This piston senses the water pressure in a regulator and opens its return. Datum: the seat's sealing edge, a 5.8 mm circle at Z 0, with a 60° mouth below it narrowing to a 4.4 mm hole.

Above the edge is an 8.5 mm reamed bore up to Z 14. A 5.5 mm cross passage runs through it, centred at Z 3, and must always pass 15 L/min through at least 13 mm². An O-ring, 6 mm bore and 1.5 mm cord, seals the piston in the bore. It must never reach the passage or leave the bore.

A loose 11.6 mm disc rests on the piston's top at Z 15.1, in a 12 mm chamber with its floor at Z 14.7, and presses down with up to 330 N. Normal lift is up to 1.2 mm; with a blocked return it is 5.7 mm, where the spring above the disc is solid and the disc presses with 490 N. The water is at 86 bar and 80 °C. Make 20,000 a year.

The cone stands in a fast water jet and the upper part slides on a seal, so I use stainless steel 304, turned from bar and passivated. Cone, stem, lands and groove are cut in one holding to keep the cone true to the guide.

A 90° cone is blunter than the seat's mouth, so it touches only the 5.8 mm edge. Its 6.3 mm rim leaves 0.25 mm of overlap all round.

Across the passage the piston thins to a 4.5 mm stem. That leaves two slots of 17 mm² in all, and even 490 N would put only 31 MPa in the stem.

The guide is 8.46 mm, giving 0.04 mm of play. The ring's groove lies from Z 6.3 to 8.3: above the passage, which ends at Z 5.75, and still in the bore after 5.7 mm of lift. Its 6.05 mm floor squeezes the cord by 18%. The top stands 1.1 mm clear of the bore and 0.4 mm above the chamber's floor, so the disc rests on the piston alone.

CAD program (CadQuery, mm):

```python
"""Piston, drawn from its tip at Z 0, which lies 2.2 mm below the seat's sealing edge when shut."""

from math import radians, tan
import cadquery as cq

BREAK = 0.2
BORE_D = 8.5
PISTON_D, PISTON_L = BORE_D - 0.04, 17.3
CONE, TIP_D, CONE_D, CONE_RIM = 90, 1.4, 6.3, 0.4
STEM_D, STEM_CONE = 4.5, 60  # leaves 17 mm2 for the way from inlet to discharge
FLANGE_Z, FLANGE_BLEND = 7.3, 0.6
PISTON_GROOVE_D, PISTON_GROOVE_Z, PISTON_GROOVE_W = 6.05, 8.5, 2  # 18% of squeeze
GROOVE_BREAK = 0.1


def rise(d0, d1, angle):
    """Length of a cone of that included angle between two diameters."""
    return (d1 - d0) / 2 / tan(radians(angle / 2))


RIM_Z = rise(TIP_D, CONE_D, CONE) + CONE_RIM
STEM_Z = RIM_Z + rise(STEM_D, CONE_D, STEM_CONE)

section = [
    (0, 0), (TIP_D / 2, 0), (CONE_D / 2, RIM_Z - CONE_RIM), (CONE_D / 2, RIM_Z), (STEM_D / 2, STEM_Z),
    (STEM_D / 2, FLANGE_Z - FLANGE_BLEND), (STEM_D / 2 + FLANGE_BLEND, FLANGE_Z), (PISTON_D / 2 - BREAK, FLANGE_Z),
    (PISTON_D / 2, FLANGE_Z + BREAK),
    # the groove, with its two edges broken
    (PISTON_D / 2, PISTON_GROOVE_Z - GROOVE_BREAK),
    (PISTON_D / 2 - GROOVE_BREAK, PISTON_GROOVE_Z),
    (PISTON_GROOVE_D / 2, PISTON_GROOVE_Z),
    (PISTON_GROOVE_D / 2, PISTON_GROOVE_Z + PISTON_GROOVE_W),
    (PISTON_D / 2 - GROOVE_BREAK, PISTON_GROOVE_Z + PISTON_GROOVE_W),
    (PISTON_D / 2, PISTON_GROOVE_Z + PISTON_GROOVE_W + GROOVE_BREAK),
    (PISTON_D / 2, PISTON_L - BREAK), (PISTON_D / 2 - BREAK, PISTON_L), (0, PISTON_L),
]

piston = cq.Workplane("XZ").polyline(section).close().revolve(360, (0, 0), (0, 1))

result = piston
```
